- Seals the top of a plastic wall round a drone's electronics against the aluminium plate that closes it.
- The wall's top land is 242 × 164 mm outside with 27 mm corners, and 233 × 155 mm inside with 22.5 mm corners.
- Four screw posts, 9 mm across, stand inside the wall at (±48, ±72.5) from its centre. They touch the plate and fix the gap between land and plate at 2 mm.
- The screws are few and far apart, and the plate is thin, so the seal must not push hard.
- It has to stay on the wall when the plate is lifted for service.
- Rain and spray outside, up to 120 pieces a year.

With a fixed 2 mm gap and a thin plate, a soft seal is wanted. I use closed-cell foam 3 mm thick: the posts stop the plate when the foam is squeezed by 1 mm, a third of its height, however hard the screws are turned.

The ring covers the whole land, 4.5 mm wide, because a narrower strip would be harder to lay and would seal over less width. Its inner edge runs at y = ±77.5 and the posts reach ±77, so it passes them by 0.5 mm and needs no notches.

Self-adhesive sheet keeps it on the wall when the plate comes off. It is laser cut in one piece, so there is no joint to leak, and 120 a year need no cutting die.

The part in FreeCAD (millimetres):

```python
"""Bay gasket."""

import FreeCAD as App
import Part
from FreeCAD import Vector

BAY = (236, 158)
BAY_R = 24
BAY_WALL = 1.5
BAY_FLANGE = 3
GASKET_T = 3


def bay_block(grow):
    length = BAY[0] + 2 * grow
    width = BAY[1] + 2 * grow
    block = Part.makeBox(length, width, GASKET_T, Vector(-length / 2, -width / 2, 0))
    corners = [e for e in block.Edges if e.BoundBox.ZLength > GASKET_T / 2]
    return block.makeFillet(BAY_R + grow, corners)


result = bay_block(BAY_FLANGE).cut(bay_block(-BAY_WALL))
Part.show(result)
```
